- Holds the fixed axle of a robot's drive wheel and slides up and down with it.
- Datum: axle axis, in the plane of two vertical 10 mm guide pins. The pins stand 22 mm ahead of and behind the axle.
- Axle: 13.98 mm, from 15 mm inboard of the pin plane to 15 mm outboard, where its 15 mm shoulder seats on the carrier. The motor's leads leave its 7 mm bore at the inboard end. A flat on its underside, 6 mm from the axis, runs to 13 mm outboard.
- Bought bronze bushes, 10 x 14 x 10 mm, run on the pins.
- A 15 mm spring round each pin bears 28 mm above the axle. A 20 mm rubber buffer waits 38 mm above it.
- Pin heads, 16 mm across, lie 25 mm below the axle and must stop the wheel 3 mm down.
- The wheel's cover turns 19 mm outboard.
- Load: 130 N upward, 42 mm outboard; motor torque up to 6 N m.
- 2,400 a year, on damp floors.

The wheel hangs to one side, so the carrier must resist tilting: 130 N x 42 mm = 5.5 N m. I make it 50 mm high and press a bush into each end of both guide bores. The bush centres are then 40 mm apart, and tilting puts about 70 N, or 0.7 MPa, on each bush.

The block is 30 x 68 x 50 mm. It leaves 8 mm of metal between the axle bore and each guide bore, and 4 mm to the turning cover. Its top meets the springs, 10 mm below the buffer. Its underside is 22 mm below the axle, which gives the 3 mm of drop.

Motor torque is 6 N m / 7 mm = 860 N round the axle. Two M6 set screws from below, 14 mm apart, clamp on its flat.

I mill it from 6061-T6 bar and ream the seats. At 2,400 a year this avoids a casting die, and a casting would need the same reaming.

The model, in CadQuery:

```python
"""Wheel carrier."""

import cadquery as cq

CARRIER_SIZE = (30, 68, 50)
CARRIER_DROP = 22
GUIDE_PITCH = 44
GRUB_PITCH = 14

w, l, h = CARRIER_SIZE
base = cq.Workplane("XY", origin=(0, 0, -CARRIER_DROP))

axle_bore = cq.Workplane("YZ").circle(14 / 2).extrude(w / 2, both=True)
guide_bores = base.rarray(1, GUIDE_PITCH, 1, 2).circle(14 / 2).extrude(h)
grub_holes = base.rarray(GRUB_PITCH, 1, 2, 1).circle(6 / 2).extrude(CARRIER_DROP)

carrier = (
    base.rect(w, l)
    .extrude(h)
    .edges("|Z")
    .fillet(4)
    .cut(axle_bore)
    .cut(guide_bores)
    .cut(grub_holes)
)

result = carrier
```
